We need the rotating core of an encoder, 4,000 a year. Take as datum the place where the shaft's taper is 11.5 mm across, 1 mm behind its shoulder, and measure rearward.
- Shaft end: taper 1 in 10, 11.5 mm at 0, 11.5 long, with an M4 thread in its end.
- Two 6802 bearings (15 mm bore, 5 wide, inner ring 17.9 outside) lie 1 mm apart, from 2.3 to 13.3. They slide on and are bonded; a 15 × 1 circlip backs them in front.
- Glass code disc, 39 × 1 mm with a 15.3 mm bore: its rear face lies 1.7 mm short of a board at 19.3, which has an 8 mm hole on the axis for screws and driver. It is centred by eye before its glue sets.
- Ring magnet, 12 × 8 × 3 mm: its rear face lies 1 mm short of the board.
- The hub must come off the shaft again without pulling on the bearings.

Speed: 3,000 rpm.

The disc can only run true if taper and bearing seat share an axis, so both are turned in one chucking, in 303 stainless, which cuts cleanly and does not rust.

The bore is 0.012 mm smaller than the shaft's taper, so an M4 screw draws it tight. That swells the hub, so the bearing seat is 14.98 mm and the rings still slide on.

At 13.3 a shoulder of 17.5 mm meets only the inner ring. One millimetre on, a 24 mm flange carries the disc at 16.6, and a 15 mm spigot leaves it 0.3 of play for centring. The magnet lies in a pocket 12.15 across and 3 deep in the rear end, at 18.3.

The hole behind the taper is threaded M5. The M4 screw passes through it, and a larger screw pushes the hub off the shaft.

The part in CadQuery (millimetres):

```python
"""Encoder hub."""

import cadquery as cq

FINE_FILLET = 0.25
FRAME_L = 95
ENCODER_BEARING = (15, 24, 5)  # 6802
ENCODER_CLIP = dict(groove=14.3, t=1, lug=3.6, back=2.2, hole=1.7, wide=3.4, gap=3.3)  # DIN 471 15 x 1
TAIL_Z = 126
TAPER_D = 11.5
TAPER = 10
TAPER_GRIP = 0.012
POST_H = 33
LEAF_Z = FRAME_L + POST_H
LEAF_T = 0.3
BASE_Z = LEAF_Z + LEAF_T
BASE_L = 11
SLEEVE_Z, SLEEVE_L, SLEEVE_TAPER_L = TAIL_Z, 18.3, 12.5
SLEEVE_SEAT_D = ENCODER_BEARING[0] - 0.02  # the inner rings slide on, also when the taper has swollen the hub
SLEEVE_SHOULDER_D, SLEEVE_FLANGE_D, SLEEVE_FLANGE_T = 17.5, 24, 2.3  # the disc's rear face runs 1.7 short of the board
JACK_M = 5  # back-off thread in the hub; the M4 centre screw passes through its core
COUNT_MAGNET, COUNT_MAGNET_PLAY = (8, 12, 3), 0.15
CODE_DISC_Z = BASE_Z + BASE_L + 1 + SLEEVE_FLANGE_T


def outline(points):
    """A closed section. A corner (u, v, "R", size) is rounded and (u, v, "C", size) is chamfered."""
    section = cq.Sketch().polygon([p[:2] for p in [*points, points[0]]])
    for u, v, kind, size in (p for p in points if len(p) == 4):
        corner = section.reset().vertices(cq.selectors.NearestToPointSelector((u, v, 0)))
        section = corner.fillet(size) if kind == "R" else corner.chamfer(size)
    return section.reset()


def turned(points):
    return cq.Workplane("XZ").placeSketch(outline(points)).revolve(360, (0, 0), (0, 1))


taper_r = lambda z: (TAPER_D - (z - TAIL_Z) / TAPER) / 2
SLEEVE_SHOULDER = BASE_Z + BASE_L - SLEEVE_Z
SLEEVE_CLIP = SLEEVE_SHOULDER - BASE_L - ENCODER_CLIP["t"]
SLEEVE_OUTSIDE = [
    (0, 0),
    (SLEEVE_SEAT_D / 2, 0, "C", 0.3),
    (SLEEVE_SEAT_D / 2, SLEEVE_SHOULDER, "R", FINE_FILLET),  # seat of two 6802
    (SLEEVE_SHOULDER_D / 2, SLEEVE_SHOULDER),
    (SLEEVE_SHOULDER_D / 2, SLEEVE_SHOULDER + 1, "R", FINE_FILLET),
    (SLEEVE_FLANGE_D / 2, SLEEVE_SHOULDER + 1),
    (SLEEVE_FLANGE_D / 2, CODE_DISC_Z - SLEEVE_Z),
    (ENCODER_BEARING[0] / 2, CODE_DISC_Z - SLEEVE_Z, "R", FINE_FILLET),
    (ENCODER_BEARING[0] / 2, SLEEVE_L, "C", 0.3),
    (0, SLEEVE_L),
]
SLEEVE_BORE = [
    (ENCODER_BEARING[0] / 2, 0),
    (taper_r(SLEEVE_Z) - TAPER_GRIP / 2, 0, "C", 0.3),
    (taper_r(SLEEVE_Z + SLEEVE_TAPER_L) - TAPER_GRIP / 2, SLEEVE_TAPER_L, "R", FINE_FILLET),
    (JACK_M / 2, SLEEVE_TAPER_L),
]

bore = turned([*SLEEVE_BORE, (JACK_M / 2, SLEEVE_L), (0, SLEEVE_L), (0, -1), (ENCODER_BEARING[0] / 2, -1)])
clip_groove = (  # DIN 471 15 x 1
    cq.Workplane("XY", origin=(0, 0, SLEEVE_CLIP - 0.1))
    .circle(SLEEVE_FLANGE_D / 2)
    .circle(ENCODER_CLIP["groove"] / 2)
    .extrude(ENCODER_CLIP["t"] + 0.1)
)
magnet_seat = (
    cq.Workplane("XY", origin=(0, 0, SLEEVE_L))
    .circle((COUNT_MAGNET[1] + COUNT_MAGNET_PLAY) / 2)
    .extrude(-COUNT_MAGNET[2])
)

result = turned(SLEEVE_OUTSIDE).cut(bore).cut(clip_groove).cut(magnet_seat)
```
